A pipette's volume screw climbs as it turns, but the counter's gears stay at one height. This part takes the turning from the screw and leaves out the climb. One turn is 5 µL. Heights in mm are from the underside of its own gear.

- Screw: a hexagon flange, 12 across flats and 1.5 thick. At 100 µL its underside is at 18.5. Its lowest position is 4.4, where this part must stop it.
- Next gear: 12 teeth, module 0.35, up to 3.0, on an axis 7.35 away.
- Bearing: a Ø4 journal on the axis, up to 3.9; a Ø2 push rod slides through it.
- Rests: two fixed posts, 7.1 from the axis, tops at 3.3.
- Fixed nut above: 20.6.
- Frame arms: 8.4 from the axis, left and right.

The torque is an estimated 28 N mm. Steamed at 121 °C; 50,000 a year.

A hexagonal cup lets the screw's flange slide up and down and still turns with it. The cup ends at 20.3 mm, 0.3 short of the nut, and its floor at 4.4 mm is the screw's lower stop.

The hexagon is 12.12 mm across flats at the floor and opens by 0.6° a side, so that the core comes out. This costs some play. At 100 µL the opening is 12.41 mm and the flange can turn about 3.6° each way: 5 × 3.6 / 360 = 0.05 µL.

Outside, the cup grows from 15.8 to 16.2 mm. That leaves 0.9 mm of wall at the hexagon's corners and 0.3 mm to the frame's arms, so PPS-GF40 was chosen for its stiffness; it also keeps its size in steam.

Below the cup are 30 teeth of module 0.35, which suit 12 teeth at 7.35 mm. They are smaller than the cup, whose rim rests on the two posts. The 4.1 mm bore turns on the journal.

The model, in CadQuery:

```python
"""Drive tube."""

import math
import cadquery as cq

DRAFT = 0.6
LEAN = math.tan(math.radians(DRAFT))
LEAD = 0.75
TURNS = 18
OVERRUN = 0.6  # of the screw past 10 and past 100, for the scatter of its stops
FLANGE_AF = 12
FLANGE_T = 1.5
SHELF = 26
PLATE_T = 1.5
RING_PITCH = 6
DRUM_L = 9.8
END_FLOAT = 0.3
JOURNAL_D = 4
FINE_MODULE = 0.35
TUBE_TEETH = 30
GEAR_T = 2.4
GEAR_W = 2.3
LAY_ANGLE = 66
LAY_PIN_L = 8
COUNTER_Z = SHELF + PLATE_T
DRUM_Z = COUNTER_Z + 3 * RING_PITCH
GEAR_Z = DRUM_Z + DRUM_L + END_FLOAT
TUBE_Z, CUP_Z = GEAR_Z + GEAR_T + GEAR_W + END_FLOAT, GEAR_Z + LAY_PIN_L + END_FLOAT
LOW_STOP = CUP_Z + 1.1
SCREW_Z = LOW_STOP + TURNS * LEAD + OVERRUN
NUT_Z = SCREW_Z + FLANGE_T + OVERRUN
TUBE_FLAT = 7.7


def hexagon(plane, across_flats):
    return plane.polygon(6, across_flats / math.cos(math.radians(30)))


def gear(teeth, phase, module=FINE_MODULE, addendum=1, thinned=0.045):
    """The outline of an involute gear."""
    pitch = module * teeth / 2
    base, root, tip = pitch * math.cos(math.radians(20)), pitch - 1.2 * module, pitch + addendum * module
    middle = (base + tip) / 2

    def involute(r):
        a = math.acos(min(base / r, 1))
        return math.tan(a) - a

    def half(r):
        return (math.pi / 2 - thinned / module) / teeth + involute(pitch) - involute(r)

    def polar(r, angle):
        return r * math.cos(angle), r * math.sin(angle)

    def point(r, side, k):
        return polar(r, math.radians(phase + 360 * k / teeth) + side * half(r))

    outline = cq.Workplane("XY").moveTo(*point(root, -1, 0))
    for k in range(teeth):
        gap = math.radians(phase + 360 * (k + 0.5) / teeth)
        outline = (
            outline.lineTo(*point(base, -1, k))
            .threePointArc(point(middle, -1, k), point(tip, -1, k))
            .lineTo(*point(tip, 1, k))
            .threePointArc(point(middle, 1, k), point(base, 1, k))
            .lineTo(*point(root, 1, k))
            .threePointArc(polar(root, gap), point(root, -1, k + 1))
        )
    return outline.close()


cup, floor, top = (z - TUBE_Z for z in (CUP_Z, LOW_STOP, NUT_Z - END_FLOAT))

body = (
    cq.Workplane("XZ")
    .polyline([(0, cup), (7.9, cup), (7.9 + LEAN * (top - cup), top), (0, top)])
    .close()
    .revolve(360, (0, 0, 0), (0, 1, 0))
)
flat = (
    cq.Workplane("YZ")
    .polyline([(TUBE_FLAT - LEAN * (top - cup), cup), (TUBE_FLAT, top), (10, top), (10, cup)])
    .close()
    .extrude(10, both=True)
)
socket = hexagon(cq.Workplane("XY", origin=(0, 0, floor)), FLANGE_AF + 0.12)
socket = hexagon(
    socket.workplane(offset=top - floor), FLANGE_AF + 0.12 + 2 * LEAN * (top - floor)
).loft(ruled=True)
bore = cq.Workplane("XY", origin=(0, 0, -1)).circle(JOURNAL_D / 2 + 0.05).extrude(top + 2)

tube = gear(TUBE_TEETH, LAY_ANGLE).extrude(cup).union(body.cut(flat)).cut(socket).cut(bore)

result = tube
```
